The job is the replaceable tip of a depth gauge. It screws into the end of a spindle 3.97 mm across, tapped M2.5 x 0.45, 6 mm deep. From that end face to the very tip must be 18.5 mm, because this sets the gauge's rest position.

A bought bearing-steel ball of 3.2 mm touches the work and must never fall out. The tip passes through a 6 mm hole in the base and enters 6 mm holes in the work.

At full inward travel the shoulder next to the spindle has to land on the end of a hardened stem with a 4 mm bore, and stop a push of 100 N there. Users change the tip with their fingers, often oily ones. Coolant gets on it. Yearly need: 3,000.

Coolant and finger changing suggest stainless steel, here 304, turned from bar. The body is 4.7 mm across, with a diamond knurl of 5 mm diameter and 5 mm length next to the spindle. That passes a 6 mm hole with 0.5 mm all round.

The knurl's end face is also the stop. It is at least 4.6 mm across in the valleys, so it covers the stem's 4 mm bore with 4.05 mm² or more, and 100 N gives at most 25 MPa.

The ball sits in a drilled socket with a conical floor. It stands out 0.8 mm, and the lip is staked over it: the mouth closes to 2.8 mm, less than the ball's 3.2 mm. The nose tapers to 3.6 mm at the lip.

The threaded shank is 5 mm long, 1 mm short of the tapped depth. A relief of 1.9 mm diameter at its root lets the shoulder seat fully.

The part in FreeCAD (millimetres):

```python
"""Contact point. Origin: the shoulder that bears on the spindle."""

from math import cos, pi, radians, sin, tan

import FreeCAD as App
import Part
from FreeCAD import Vector

RELIEF_W = 1.3
POINT_L, POINT_D, KNURL_D, KNURL_L, KNURL_TEETH, KNURL_DEPTH = 18.5, 4.7, 5, 5, 16, 0.2
NOSE_D, NOSE_L, BALL_D, BALL_OUT = 3.6, 2.8, 3.2, 0.8
SHANK_D = 2.5
SHANK_L = 5
SHANK_RELIEF_D = 1.9
SHANK_CHAMFER = 0.25

Z_AXIS = Vector(0, 0, 1)


def polar(radius, angle):
    return radius * cos(radians(angle)), radius * sin(radians(angle))


def turned(outline):
    """A half section, revolved about z."""
    points = [Vector(x, 0, z) for x, z in outline]
    return Part.Face(Part.makePolygon(points + points[:1])).revolve(Vector(), Z_AXIS, 360)


def serration(d, teeth):
    """The section of a knurl."""
    points = [
        Vector(*polar(d / 2 - KNURL_DEPTH * (k % 2), 180 * k / teeth), -KNURL_L)
        for k in range(2 * teeth)
    ]
    return Part.makePolygon(points + points[:1])


def twisted(section, pitch, left_handed):
    """A section at the foot of the knurl, swept up to z = 0 with a twist."""
    foot = Vector(0, 0, -KNURL_L)
    spine = Part.Wire(Part.makeLine(foot, Vector()))
    helix = Part.makeHelix(pitch, KNURL_L, 1, 0, left_handed)
    helix.translate(foot)
    sweep = Part.BRepOffsetAPI.MakePipeShell(spine)
    sweep.setAuxiliarySpine(helix, True, 0)
    sweep.add(section)
    sweep.build()
    sweep.makeSolid()
    return sweep.shape()


POINT_MOUTH = BALL_OUT - POINT_L
POINT_BODY = [(0, POINT_MOUTH), (NOSE_D / 2, POINT_MOUTH), (POINT_D / 2, POINT_MOUTH + NOSE_L), (POINT_D / 2, -KNURL_L)]
POINT_SHANK = [
    (0, -1),
    (SHANK_RELIEF_D / 2, -1),
    (SHANK_RELIEF_D / 2, RELIEF_W),
    (SHANK_D / 2, RELIEF_W),
    (SHANK_D / 2, SHANK_L - SHANK_CHAMFER),
    (SHANK_D / 2 - SHANK_CHAMFER, SHANK_L),
    (0, SHANK_L),
]
BALL_Z = BALL_D / 2 - POINT_L
SOCKET_DEPTH = BALL_D / 2 / sin(radians(59)) - BALL_D / 2 / tan(radians(59))  # from the ball's centre to the drill's lip

pitch = pi * KNURL_D / tan(radians(30))
left, right = [twisted(serration(KNURL_D, KNURL_TEETH), pitch, left_handed) for left_handed in (True, False)]
knurl = left.common(right.rotated(Vector(), Z_AXIS, 90 / KNURL_TEETH))  # diamond knurl

# socket, its lip closed over the ball
x, z = polar(BALL_D / 2, -45)
bottom = Vector(0, 0, -BALL_D / 2)
side = Vector(BALL_D / 2, 0, 0)
seat = Part.Arc(bottom, Vector(x, 0, z), side).toShape()
drilled = Part.makePolygon([
    side,
    Vector(BALL_D / 2, 0, SOCKET_DEPTH),
    Vector(0, 0, SOCKET_DEPTH + BALL_D / 2 / tan(radians(59))),
    bottom,
])
socket = Part.Face(Part.Wire([seat] + drilled.Edges)).revolve(Vector(), Z_AXIS, 360)
socket.translate(Vector(0, 0, BALL_Z))

point = turned([*POINT_BODY, (0, -KNURL_L)]).fuse(knurl).fuse(turned(POINT_SHANK)).cut(socket)

result = point
Part.show(result)
```
